The overhead track of a tile cutter guides a carriage and holds it down while the tile is broken.

Datum: mid-length between the two post screws, at the rail's mid-height.
- Posts: M8 threads at x ±412, seats 22 mm wide.
- Bearings of 16 and 22 mm diameter run on four 45 degree planes. In each side these start 7 mm from the centreline and 3.5 mm above and below mid-height, and spread outward.
- The front bearings' centres reach x 422.
- A lever's head passes round the rail through a 24 mm wide window. The lever stops against top and bottom, which must be 18 mm apart.
- Gloved fingers pass over the rear screw; nothing may stand up there. At the front a stop sits under the screw's head.
- Lift: 1,190 N at mid-span, 95% of it through two 22 mm bearings at 800 N each, and the rest through two 16 mm ones ahead of them.
- Wet grit, 100 strokes a day.
- 10,000 a year.

Bending comes first. With free ends the moment is 1,190 × 824 / 4 = 245 Nm. A bar 22 mm wide and 18 mm high, waisted to 14 mm, has about 9,700 mm⁴, so it sees 228 MPa and bows 7 mm at most. Aluminium would bow three times as far. I choose C45 from bright flat bar, mill one groove in each side for the four tracks, and chrome it against rust and grit.

At 22 mm the rail has 1 mm on each side in the lever's window. It runs from x −425 to 437, so the front bearings still have 15 mm of track ahead of their centres at the end of the stroke.

The rear hole is counterbored 13.5 mm wide and 5 mm deep, which hides a low-head M8 screw. The front hole is plain.

The steel isn't hardened. An 800 N bearing presses on it with about 720 MPa, so marking of the tracks is the thing to test.

The model, in CadQuery:

```python
"""Rail. The origin is on its underside, 9 mm below the brief's datum."""

import math
import cadquery as cq

M8_CLEAR = 8.4
RAIL_REAR = -425
RAIL_FRONT = 437
RAIL_W = 22
RAIL_H = 18
WAIST_HALF, WAIST_H, TRACK_ANGLE = 7, 7, 45
RAIL_SCREW_X, RAIL_SINK_D, RAIL_SINK = 412, 13.5, 5


def mirrored(corners):
    """The corners of one half, and their mirror images."""
    return corners + [(-x, *rest) for x, *rest in reversed(corners)]


def rail_section():
    flange = WAIST_H / 2 + (RAIL_W / 2 - WAIST_HALF) * math.tan(math.radians(TRACK_ANGLE))
    upper = [(WAIST_HALF, WAIST_H / 2), (RAIL_W / 2, flange), (RAIL_W / 2, RAIL_H / 2)]
    return mirrored([(y, RAIL_H / 2 - z) for y, z in reversed(upper)] + [(y, RAIL_H / 2 + z) for y, z in upper])


rail = (
    cq.Workplane("YZ")
    .workplane(offset=RAIL_REAR)
    .polyline(rail_section())
    .close()
    .extrude(RAIL_FRONT - RAIL_REAR)
)
rail = (
    rail.faces(">Z")
    .workplane(origin=(0, 0, RAIL_H))
    .pushPoints([(-RAIL_SCREW_X, 0)])
    .cboreHole(M8_CLEAR, RAIL_SINK_D, RAIL_SINK)
)
rail = (
    rail.faces(">Z")
    .workplane(origin=(0, 0, RAIL_H))
    .pushPoints([(RAIL_SCREW_X, 0)])
    .hole(M8_CLEAR)
)

result = rail
```
